A robot hand closes its fingers round objects of up to 2 kg and presses them against its palm, which is smooth painted plastic; this piece has to stop them slipping. Measured from the wrist's mounting face and the palm's middle, the flat of the palm runs from 78 mm up to an arched edge, 124 mm high in the middle and 121 mm some 25 mm to either side. Near the top it curves away beyond 33 mm from the middle. Four finger recesses 16.2 mm wide, centred at 9.6 and 28.8 mm to either side, cut into it from above, down to 114.7, 117.7, 120.2 and 115.2 mm from the little finger on. Two shell screws at 105 mm, 19.2 mm to either side, with 3 mm heads, must stay within reach. Oily parts are common, and 200 are needed a year.

Grip and oil call for nitrile rubber. The palm is flat here, so a laser can cut the pad from 1.5 mm sheet, and 200 a year need no mould. It is bonded on.

At 65 mm wide it stays on the flat part, where its edges won't be bent and peel. It starts at 80 mm with 5 mm corners, for the same reason.

Along the arch and round the finger recesses it keeps 0.3 mm back, so folding fingers don't catch it. Between the recesses that leaves narrow tongues of 2.4 mm. I keep them, because a wrapped object bears on the palm's top edge.

Two 4 mm holes leave the shell's screws open to a key, so the pad stays on when the palm is opened.

The part in CadQuery (millimetres):

```python
"""Palm pad."""

import cadquery as cq

FINGER_PITCH = 19.2
FINGER_X = [(k - 1.5) * FINGER_PITCH for k in range(4)]
KNUCKLE_Z = (120, 123, 125.5, 120.5)
ARCH = ((-44, 112), (-37, 115.5), (-23, 121), (-6, 124.3), (12, 124), (27, 121.4), (44, 116.4))
PALM_Y = 13.5
OPENING_W = 16.2
TROUGH_DROP = 5.3
TROUGH_R = 3.5
PALM_SCREWS = tuple((side * FINGER_PITCH, 105) for side in (-1, 1))
PALM_PAD_W, PALM_PAD_Z, PALM_PAD_T, PALM_PAD_DROP = 65, 80, 1.5, 0.3
TOP_Z = 140


def above_arch(drop):
    return (
        cq.Workplane("XZ")
        .spline([(x, z - drop) for x, z in ARCH])
        .lineTo(ARCH[-1][0], TOP_Z)
        .lineTo(ARCH[0][0], TOP_Z)
        .close()
        .extrude(40, both=True)
    )


def trough(x, z, gap=0):
    """What a finger folds into on the palm side, that much larger."""
    bottom = z - TROUGH_DROP - gap
    return (
        cq.Workplane("XZ", origin=(0, 30, 0))
        .moveTo(x, (bottom + TOP_Z) / 2)
        .rect(OPENING_W + 2 * gap, TOP_Z - bottom)
        .extrude(25)
        .edges("|Y")
        .fillet(TROUGH_R + gap)
    )


# it reaches the shell's top edge, where a wrapped body bears
pad = (
    cq.Workplane("XZ", origin=(0, PALM_Y + PALM_PAD_T, 0))
    .moveTo(0, (PALM_PAD_Z + TOP_Z) / 2)
    .rect(PALM_PAD_W, TOP_Z - PALM_PAD_Z)
    .extrude(PALM_PAD_T)
    .edges("|Y")
    .fillet(5)
    .cut(above_arch(PALM_PAD_DROP))
)
for x, z in zip(FINGER_X, KNUCKLE_Z):
    pad = pad.cut(trough(x, z, PALM_PAD_DROP))

screws = cq.Workplane("XZ", origin=(0, 20, 0)).pushPoints(PALM_SCREWS).circle(4 / 2).extrude(20)

result = pad.cut(screws)
```
